A sheet-steel hood covers the front of a robot. I'm missing its upright front wall, which also frames two headlights.

Datum: the hull's deck, on the centreline. The wall stands on the deck and meets side sheets whose outer faces are 276 mm to each side. A sloping roof sheet comes down to it at 86 mm. The headlights are 140 mm across, centred 185 mm to each side and 101 mm up, so they rise through the slope. Behind each lies a level steel tube, 177.8 mm outside with a 2 mm wall, whose front end must be closed round the lamp. Side sheets, roof and tubes are welded to your piece.

It sees knocks, heat and spray. 200 hoods a year.

The lamps stand taller than the wall itself, so a plain rectangle won't close their tubes. I make one flat blank: a strip 552 wide and 86 high, with two discs of 177.8 mm that rise above it where the tubes come through the slope. Each disc matches its tube's outside, which gives the welder an edge to follow.

The lamp holes are 141 mm, half a millimetre clear all round. That leaves a ring 18 mm wide between lamp and tube edge, and 30 mm of sheet below the hole.

DC01 at 2 mm matches the tube's wall for welding. The laser cuts it complete, nothing is folded, and it is powder coated after the hood is welded.

CAD program (build123d, mm):

```python
"""Hood front, drawn lying flat. x: from the centreline, y: up from the floor, with the deck at 430, z: forward from the wall's back."""

import math
from build123d import *

DECK_X = 276
DECK_Z = 430
SKIN_T = 2
HOOD_Z, HOOD_FRONT, BROW, GLACIS = 668, -790, (275, -537), 0.6
LAMP_X = 185
LAMP_Z = 531
LAMP_D = 140
POD_D = 177.8
CUT = Mode.SUBTRACT


def outline(points, plane=Plane.XY):
    """A face through corners (u, v) or (u, v, corner radius)."""
    spots, corners = [Vector(*p[:2]) for p in points], []
    for k, p in enumerate(spots):
        if len(points[k]) < 3:
            corners.append([p])
            continue
        back, on = (spots[k - 1] - p).normalized(), (spots[(k + 1) % len(spots)] - p).normalized()
        half, r = math.acos(back.dot(on)) / 2, points[k][2]
        corners.append([p + back * (r / math.tan(half)), p + (back + on).normalized() * (r / math.sin(half) - r), p + on * (r / math.tan(half))])
    edges = []
    for before, corner in zip(corners[-1:] + corners, corners):
        edges.append(Edge.make_line(before[-1], corner[0]))
        if len(corner) == 3:
            edges.append(Edge.make_three_point_arc(*corner))
    return plane * Face(Wire(edges))


def oblong(u0, v0, u1, v1, r=0, plane=Plane.XY):
    return outline([(*p, r) if r else p for p in ((u0, v0), (u1, v0), (u1, v1), (u0, v1))], plane)


def glacis(x, y):
    return (x, y, HOOD_Z + GLACIS * (y - BROW[1]))


with BuildPart() as p:
    with BuildSketch():
        add(oblong(-DECK_X, DECK_Z, DECK_X, glacis(0, HOOD_FRONT)[2]))
        with Locations((LAMP_X, LAMP_Z), (-LAMP_X, LAMP_Z)):
            Circle(POD_D / 2)
            Circle(LAMP_D / 2 + 0.5, mode=CUT)
    extrude(amount=SKIN_T)

result = p.part
```
